We need a cover for the place where a servo motor's 9 mm power lead enters. It keeps out water jets and holds the lead against pull, push and twist.

Datum: the motor's flat metal top is z = 0, x runs across, and y runs back from the cover's front edge. M2.5 threads, 4.7 deep, lie at x ±13, y 7 and 26. A rubber seal lies between: a gasket 32 × 31 mm and 1.5 thick, to be squeezed by about a fifth, with a grommet standing on it from y -1.5 to 3. The gasket's screw holes are 4.56 mm wide. The grommet is an arch 11.8 wide, its top at z 12.4, its flanks leaning in by 3°. The lead's axis is at z 6.6. A hexagon sleeve, 10.2 across its upright flats and 3 long, is crimped on the jacket from y 4.65 to 7.65. Cores go down through a port at x ±8, y 9.5 to 28.8; an earth lug sits at x 11, y 18.7. Height is limited to 25 mm. 10,000 a year.

The cover has to drop over a lead that is already connected, so its window and slots are open at the bottom. That also suits injection moulding in glass-filled, flame-retardant PA6, with 1.6 mm walls.

A collar of 4.5 mm round each screw stands 1.17 mm below the rim and bears on the metal. It sets the gasket at 1.17 of its 1.5 mm, a 22 % squeeze, if the screws are tightened to 0.2 N m. That is about 400 N a screw, at most 43 MPa on the collar's 9.3 mm². The 0.7 N m that an 8.8 screw can take would make it 150 MPa and crush the plastic. The screw heads sit at z 6 in pockets open to the sides, so M2.5 × 10 screws reach 4 mm into the threads.

The window is 0.35 mm smaller than the grommet all round and leans by the same 3°, so the cover wedges the rubber tight as it comes down.

Behind it, two forks 1.2 mm thick have slots 9.2 mm wide. The jacket passes and the 10.2 mm sleeve does not. The pocket between them is 3.5 mm long and 10.7 mm wide at its mouth, and its cheeks stop the hexagon from turning.

The model, in FreeCAD:

```python
"""Power hood."""

import math
import FreeCAD as App
import Part
from FreeCAD import Vector

DRAFT = 1
CLEAR = {2.5: 2.9, 3: 3.4, 4: 4.5}
HOOD_W, HOOD_TOP_W, HOOD_SIDE_H, HOOD_WALL, HOOD_R = 31.4, 19, 7.3, 1.6, 1
HOOD_FOOT, HOOD_FOOT_H, HOOD_TAIL_H = 0.3, 2.4, 7.5
HOOD_SCREW_X = 13
HOOD_POCKET_W = 5.2
HOOD_POCKET_Z = 6
HOOD_STOP_D = 4.5
GASKET_T = 1.5
GASKET_SQUEEZE = 0.33
GROMMET_IN = 3
GROMMET_SQUEEZE = 0.35
GROMMET_LEAN = 3  # of the flanks of grommet and window, along which the halves of the hood's mould shut
FERRULE_L = 3
FERRULE_WALL = 0.6
FERRULE_PLAY = 0.5
FORK_T = 1.2
FORK_PLAY = 0.2
FORK_Y = GROMMET_IN + FORK_PLAY
POCKET_Y, POCKET_L = FORK_Y + FORK_T, FERRULE_L + FERRULE_PLAY
CAGE_L = POCKET_Y + POCKET_L + FORK_T
POWER_D = 9
POWER_HOOD = dict(length=31, roof=21.5, height=14, screws=(7, 26), arch=(11.8, 5.8), lead_z=6.6, leads=[(0, POWER_D)])

UPRIGHT = App.Rotation(Vector(1, 0, 0), 90)  # x stays, y goes up
SIDEWAYS = App.Rotation(Vector(1, 1, 1), 120)  # x goes along y, y goes up


def lean(depth, angle):
    return depth * math.tan(math.radians(angle))


def hood_screws(hood):
    return [(side * HOOD_SCREW_X, y) for y in hood["screws"] for side in (-1, 1)]


def figure(points, origin=Vector(0, 0, 0), rotation=UPRIGHT):
    """A closed outline; a third number rounds that corner."""
    corners = [Vector(p[0], p[1], 0) for p in points]
    edges, ends = [], []
    for i, (x, y, *radius) in enumerate(points):
        corner = corners[i]
        if radius:
            r = radius[0]
            back = (corners[i - 1] - corner).normalize()
            ahead = (corners[(i + 1) % len(corners)] - corner).normalize()
            half = back.getAngle(ahead) / 2
            start = corner + back * (r / math.tan(half))
            end = corner + ahead * (r / math.tan(half))
            middle = corner + (back + ahead).normalize() * (r / math.sin(half) - r)
            edges.append(Part.Arc(start, middle, end).toShape())
            ends.append((start, end))
        else:
            ends.append((corner, corner))
    for i in range(len(ends)):
        edges.append(Part.LineSegment(ends[i - 1][1], ends[i][0]).toShape())
    wire = Part.Wire(Part.sortEdges(edges)[0])
    wire.Placement = App.Placement(origin, rotation)
    return wire


def rounded_block(width, length, radius, y, z, height):
    """A block with rounded corners that narrows upwards by the draft."""
    wires = []
    for rise in (0, height):
        inset = lean(rise, DRAFT)
        a, b, r = width / 2 - inset, length / 2 - inset, radius - inset
        wires.append(figure([(-a, -b, r), (a, -b, r), (a, b, r), (-a, b, r)], Vector(0, y, z + rise), App.Rotation()))
    return Part.makeLoft(wires, True, True)


def block(width, length, height, draft, x=0, y=0):
    """A sharp-cornered block on z = 0 that narrows upwards by the draft."""
    a, b, inset = width / 2, length / 2, lean(height, draft)
    wedge = Part.makeWedge(-a, 0, -b, inset - b, inset - a, a, height, b, b - inset, a - inset)
    wedge.Placement = App.Placement(Vector(x, y, 0), UPRIGHT)
    return wedge


HOOD_BASE = GASKET_T - GASKET_SQUEEZE


def hood_body(hood, wall=0):
    """The hood's outside, or with a wall the room under it."""
    length, height = hood["length"], hood["height"]
    side = math.atan2(height - HOOD_SIDE_H, (HOOD_W - HOOD_TOP_W) / 2)
    tail = math.atan2(height - HOOD_TAIL_H, length - hood["roof"])
    top, edge, ridge = height - wall, HOOD_TOP_W / 2 - wall * math.tan(side / 2), hood["roof"] - wall * math.tan(tail / 2)
    body = rounded_block(HOOD_W - 2 * wall, length - 2 * HOOD_FOOT - 2 * wall, HOOD_R, length / 2, HOOD_BASE, height)
    section = figure([(-edge - top / math.tan(side), 0), (edge + top / math.tan(side), 0), (edge, top, 0.6), (-edge, top, 0.6)], Vector(0, length + 1, 0))
    body = body.common(Part.Face(section).extrude(Vector(0, -length - 2, 0)))
    slope = figure([(ridge - 1 / math.tan(tail), top + 1), (ridge + top / math.tan(tail), 0), (2 * length, height + 1)], Vector(-HOOD_W, 0, 0), SIDEWAYS)
    return body.cut(Part.Face(slope).extrude(Vector(2 * HOOD_W, 0, 0)))


def slot(x1, x2, y, z, r):
    return Part.Wire([
        Part.LineSegment(Vector(x1, y - r, z), Vector(x2, y - r, z)).toShape(),
        Part.Arc(Vector(x2, y - r, z), Vector(x2 + r, y, z), Vector(x2, y + r, z)).toShape(),
        Part.LineSegment(Vector(x2, y + r, z), Vector(x1, y + r, z)).toShape(),
        Part.Arc(Vector(x1, y + r, z), Vector(x1 - r, y, z), Vector(x1, y - r, z)).toShape(),
    ])


def hood_pockets(hood, z, grow=0):
    """Slots from the screws outwards, which widen upwards by the draft."""
    height, radius = hood["height"], HOOD_POCKET_W / 2 + grow
    pockets = []
    for x, y in hood_screws(hood):
        x1, x2 = sorted((x, x + math.copysign(HOOD_POCKET_W, x)))
        pockets.append(Part.makeLoft([slot(x1, x2, y, z, radius), slot(x1, x2, y, z + height, radius + lean(height, DRAFT))], True, True))
    return pockets


def hood_room(hood):
    """The room under a hood, less the bosses round its screws and the cage that holds grommet and ferrules."""
    room = hood_body(hood, HOOD_WALL)
    room = room.cut(block(hood["arch"][0] + 2 * (HOOD_WALL - GROMMET_SQUEEZE), 2 * CAGE_L, hood["height"], -DRAFT))
    for boss in hood_pockets(hood, HOOD_BASE, HOOD_WALL - 0.2):
        room = room.cut(boss)
    return room


def arch(hood, y, x, width, radius, draft):
    """An opening round the leads, from the face that the hood stands on."""
    half, top, foot = width / 2, hood["lead_z"] + radius, lean(hood["lead_z"], draft)
    return Part.Face(figure([(x - half - foot, 0), (x + half + foot, 0), (x + half - foot, top, radius - 0.2), (x + foot - half, top, radius - 0.2)], Vector(0, y, 0)))


def grommet_section(hood, y, squeeze=0):
    width, radius = hood["arch"]
    return arch(hood, y, 0, width - 2 * squeeze, radius - squeeze, GROMMET_LEAN)


def lead_ways(hood):
    """The grommet's seat, the ferrules' pocket, whose cheeks keep them from turning, and the slots of the forks."""
    left, right = min(x - d / 2 for x, d in hood["leads"]), max(x + d / 2 for x, d in hood["leads"])
    ways = grommet_section(hood, FORK_Y, GROMMET_SQUEEZE).extrude(Vector(0, -2 * FORK_Y, 0))
    ways = ways.common(block(HOOD_W, 2 * FORK_Y, hood["height"], DRAFT))
    ways = ways.fuse(block(right - left + 2 * FERRULE_WALL + FERRULE_PLAY, POCKET_L, hood["height"] - HOOD_WALL, DRAFT, (left + right) / 2, POCKET_Y + POCKET_L / 2))
    for x, d in hood["leads"]:
        ways = ways.fuse(arch(hood, CAGE_L + 1, x, d + FORK_PLAY, (d + FORK_PLAY) / 2, DRAFT).extrude(Vector(0, -CAGE_L, 0)))
    return ways.removeSplitter()


hood = POWER_HOOD

shell = hood_body(hood)
foot = rounded_block(HOOD_W + 2 * HOOD_FOOT, hood["length"], HOOD_R + HOOD_FOOT, hood["length"] / 2, HOOD_BASE, HOOD_FOOT_H - HOOD_BASE)
shell = shell.fuse(foot).removeSplitter()
shell = shell.cut(hood_room(hood))
for pocket in hood_pockets(hood, HOOD_POCKET_Z):
    shell = shell.cut(pocket)
shell = shell.cut(lead_ways(hood))
for x, y in hood_screws(hood):
    shell = shell.fuse(Part.makeCylinder(HOOD_STOP_D / 2, HOOD_BASE, Vector(x, y, 0)))
for x, y in hood_screws(hood):
    shell = shell.cut(Part.makeCylinder(CLEAR[2.5] / 2, hood["height"] + 2, Vector(x, y, -1)))

result = shell.removeSplitter()
Part.show(result)
```
